In a screw terminal, this part is drawn forward by the screw and squeezes the wire against a fixed copper tail. Depths run forward from the rear end of its pocket.

- Pocket: 8.25 mm along the wire, 7.5 mm across, 22.9 mm deep.
- Tail and a hard plate on its front, each 4.8 mm wide and 1 mm thick: the tail's wire face is at 6.5 mm. Both pass through the part.
- Screw: M4, its tip on the plate, 1.2 N m, 2,000 N pull.
- Wires: 0.5 to 10 mm² with ferrule, or a 4 x 1.5 mm pin.
- Wire mouth: its rear edge is at 1.1 mm. No wire may slip in behind the part as it moves forward.
- At the mouth end a recess 5.2 mm wide and 1.3 mm long runs 4.8 mm further back.
- The part must not turn with the screw.
- 600,000 a year.

At 600,000 a year a folded strip costs far less than a machined block. The cage is stamped from 1 mm DC01, tapped, carbonitrided and zinc plated.

One thickness would hold barely one and a half turns of M4, so the strip's ends overlap and the thread runs through 2 mm. Its shear is about 2,000 / (π x 4 x 2 x 0.75) = 106 N/mm².

The window is 5.2 mm wide and opens to 5.5 mm in front of the floor. After 5.4 mm of travel 0.1 mm is left, so the thinnest wire is held. An apron extends 4.5 mm behind the cage and still overlaps the mouth's rear edge by 0.2 mm at full travel.

The body is 7.2 x 8 mm, which stops it turning in the pocket. Reliefs beside the apron leave 6 mm of each side: 2,000 / 12 = 167 N/mm² in tension. Bending of the floor under one thick wire needs a test.

The model, in build123d:

```python
"""Cage. Lift cage of strip, tapped through its lapped ends; its apron shuts the mouth behind the rising floor."""

from build123d import *

SCREW_D = 4
STRIP = 1
CAGE_L = 8
CAGE_WINDOW = 5.2
CAGE_R = STRIP / 2
CAGE_OPEN = 5.5
APRON = 4.5
CAGE_W, CAGE_TOP, APRON_W = CAGE_WINDOW + 2 * STRIP, 2 * STRIP + 0.04, CAGE_WINDOW - 2 * CAGE_R
CAGE_H = CAGE_OPEN + 3 * STRIP + CAGE_R + CAGE_TOP
APRON_ROOT = CAGE_L / 2 - 2 * STRIP
APRON_LINE = [(STRIP / 2, 0), (STRIP / 2, (CAGE_L - STRIP) / 2), (-APRON, (CAGE_L - STRIP) / 2)]
LOW = (Align.CENTER, Align.CENTER, Align.MIN)


def strip_section(points, thickness, radius):
    """Bent strip along a middle line, with that inside radius."""
    with BuildSketch() as section:
        with BuildLine():
            FilletPolyline(*points, radius=radius + thickness / 2)
        trace(line_width=thickness)
    return section.sketch


def cage_line():
    """Middle line of the cage's strip, from the end of the inner lap to that of the outer."""
    x, floor, inner, outer = (CAGE_W - STRIP) / 2, STRIP / 2, CAGE_H - CAGE_TOP + STRIP / 2, CAGE_H - STRIP / 2
    return [(-APRON_W / 2 - 0.15, inner), (x, inner), (x, floor), (-x, floor), (-x, outer), (CAGE_W / 2, outer)]


with BuildPart() as cage:
    with BuildSketch():
        add(strip_section(cage_line(), STRIP, CAGE_R))
    extrude(amount=CAGE_L / 2, both=True)
    with Locations((0, 0, APRON_ROOT)):
        Box(CAGE_W, 2 * (STRIP + CAGE_R), CAGE_L, align=LOW, mode=Mode.SUBTRACT)
    with BuildSketch(Plane.YZ):
        add(strip_section(APRON_LINE, STRIP, CAGE_R))
    extrude(amount=APRON_W / 2, both=True)
    with BuildSketch(Plane.XZ.offset(-CAGE_H)):
        Circle(SCREW_D / 2)
    extrude(amount=CAGE_TOP + 1, mode=Mode.SUBTRACT)

result = cage.part
```
